Design the hub for a crawler's wheel; its tyre is bonded to it. There are eight on each crawler, so 120 a year. Measure along the axle from the wheel's inner edge.

- Tyre outside: 85 mm radius for 35 mm, then a cone to 66 mm radius at 70 mm. Leave at least 8 mm for rubber.
- Axle housing: 50 mm across, reaches 30 mm into the wheel; a 28 mm rubber ring on the axle follows up to 36 mm.
- Axle nose: a 1:10 taper, 19.96 mm at 37 mm, ending at 61 mm. A 6 mm key, 20 mm long, is centred at 49 mm; its top is 12.5 mm from the axis.
- A 36 mm cap on an M8 screw in the axle's end presses the hub home.

Peak torque is 22 N m on one wheel. The crew changes wheels in the field. Sewage and grit.

Since the axle housing reaches 30 mm into the wheel, the hub is a dish that opens inward, with its web at the outer side. It is turned from 6061-T6 and anodised.

The rim has a 74 mm radius, then a cone to 56 mm, under 10 to 11 mm of rubber, measured radially. Its inner part is 3 mm thick.

The boss runs from 38 to 62 mm. It starts 2 mm beyond the rubber ring and ends 1 mm past the axle, so the cap draws the hub up on its taper and not against the axle's end. At 34 mm across, the boss keeps 4 mm of metal over the keyway. The key presses on it with 22 N m / 10.9 mm = 2 kN, about 45 MPa.

Round the boss the metal is milled away in three steps, down to a 6 mm web. Six 20 mm holes in the web save weight and give a puller its grip, which a taper needs.

CAD program (OpenSCAD, mm):

```openscad
// Wheel hub.

$fn = 192;

LEAD_IN = 0.5;  // chamfer on seats and shaft ends
SLIP = 0.04;  // comes off a shaft that slides into an H7 hole
TYRE_W = 70;
TYRE_FLAT = 35;
TYRE_X = 180;
RIM_R = 74;
RIM_TIP_R = 56;
RIM_WALL = 3;
// along the wheel
HUB_FROM = 38;
HUB_TO = 62;
HUB_WEB = 6;
HUB_BOSS_R = 17;
HUB_HOLE = 20;
HUB_HOLE_R = 34;
HUB_HOLES = 6;
HUB_HOLLOWS = [[66, 6], [63, 12], [60, 18]];  // hollows: radius and depth
WHEEL_TAPER = 1 / 10;
WHEEL_DRAW = 1;  // the axle ends this much inside the hub, so that the cap draws the hub tight on its taper
AXLE_D = 20;
TAPER_FROM = TYRE_X + HUB_FROM - WHEEL_DRAW;
KEY_W = 6;
KEY_TOP = 12.8;
eps = 0.01;

// The radius of a wheel's seat at a distance from the crawler's middle plane;
// the wheel's inner edge, z = 0 of the hub, lies TYRE_X from that plane.
function taper(x) = (AXLE_D - SLIP - WHEEL_TAPER * (x - TAPER_FROM)) / 2;

module turned_hub() {
    slope = (RIM_R - RIM_TIP_R) / (TYRE_W - TYRE_FLAT);
    inside = RIM_R - RIM_WALL;
    bore = taper(TYRE_X + HUB_FROM + LEAD_IN);
    rotate_extrude()
        polygon([
            [inside, 0],
            [RIM_R, 0],
            [RIM_R, TYRE_FLAT],
            [RIM_TIP_R, TYRE_W],
            [RIM_TIP_R - 5, TYRE_W],
            [RIM_TIP_R - 10, HUB_TO],
            [taper(TYRE_X + HUB_TO), HUB_TO],
            [bore, HUB_FROM + LEAD_IN],
            [bore + LEAD_IN, HUB_FROM],
            [inside - 5 * slope, HUB_FROM],
            [inside, HUB_FROM - 5]
        ]);
}

module hollow(radius, depth) {
    translate([0, 0, HUB_FROM - eps])
        linear_extrude(depth + eps)
            difference() {
                circle(radius);
                circle(HUB_BOSS_R);
            }
}

module wheel_hub() {
    difference() {
        turned_hub();

        for (h = HUB_HOLLOWS)
            hollow(h[0], h[1]);

        for (k = [0 : HUB_HOLES - 1])
            rotate([0, 0, 360 * k / HUB_HOLES])
                translate([HUB_HOLE_R, 0, HUB_TO - HUB_WEB - eps])
                    cylinder(d = HUB_HOLE, h = HUB_WEB + 2 * eps);

        // keyway, DIN 6885
        translate([0, -KEY_W / 2, HUB_FROM - eps])
            cube([KEY_TOP, KEY_W, HUB_TO - HUB_FROM + 2 * eps]);
    }
}

wheel_hub();
```
